A drone's satellite receiver stands on a 10 mm tube with a 7 mm bore, 165 mm long, and this part joins that tube to one of the arms. The arm offers a flat 15.4 mm wide and 16 mm long, with an M10 × 1 thread through a 9 mm wall at its middle; the receiver's 3 mm lead must run down the tube and on into the hollow arm. Allow for a careless hand pushing the top of the mast sideways with 50 N, outdoors in all weathers, on 100 aircraft a year.

A hand on the mast is the real load, since the receiver weighs next to nothing. At the undercut above the thread, 50 N about 178 mm up makes 8.9 N·m. The neck is 8.4 mm outside and 5 mm inside, so it sees about 175 MPa if it carries everything alone. That leaves good margin in 7075-T6 and rather little in 6061.

The body is 15 mm across, the most that the flat can seat fully. A 10.2 mm socket takes 20 mm of the tube, with room for adhesive, and leaves a 2.4 mm wall. The tube stands on a 4 mm floor.

A 5 mm bore passes the lead from end to end. The undercut lets the shoulder seat squarely on the flat. Every surface is round about one axis, so the foot is turned from bar, socket first and then the threaded stud.

The part in CadQuery (millimetres):

```python
"""Mast foot."""

import cadquery as cq

LEAD = 0.5  # lead-in chamfer
MAST_THREAD = 10
MAST_D = 10
MAST_FOOT_D = 15
MAST_FLOOR = 4
MAST_BORE = MAST_D + 0.2

MAST_FOOT = [
    (2.5, -10 + LEAD),
    (2.5 + LEAD, -10),
    (MAST_THREAD / 2 - 0.7, -10),
    (MAST_THREAD / 2, -10 + 0.7),
    (MAST_THREAD / 2, -2),
    (4.2, -2),
    (4.2, 0),
    (MAST_FOOT_D / 2, 0),
    (MAST_FOOT_D / 2, 24 - 1),
    (MAST_FOOT_D / 2 - 1, 24),
    (MAST_BORE / 2 + 0.3, 24),
    (MAST_BORE / 2, 24 - 0.3),
    (MAST_BORE / 2, MAST_FLOOR),
    (2.5, MAST_FLOOR),
]

result = cq.Workplane("XZ").polyline(MAST_FOOT).close().revolve(360, (0, 0), (0, 1))
```
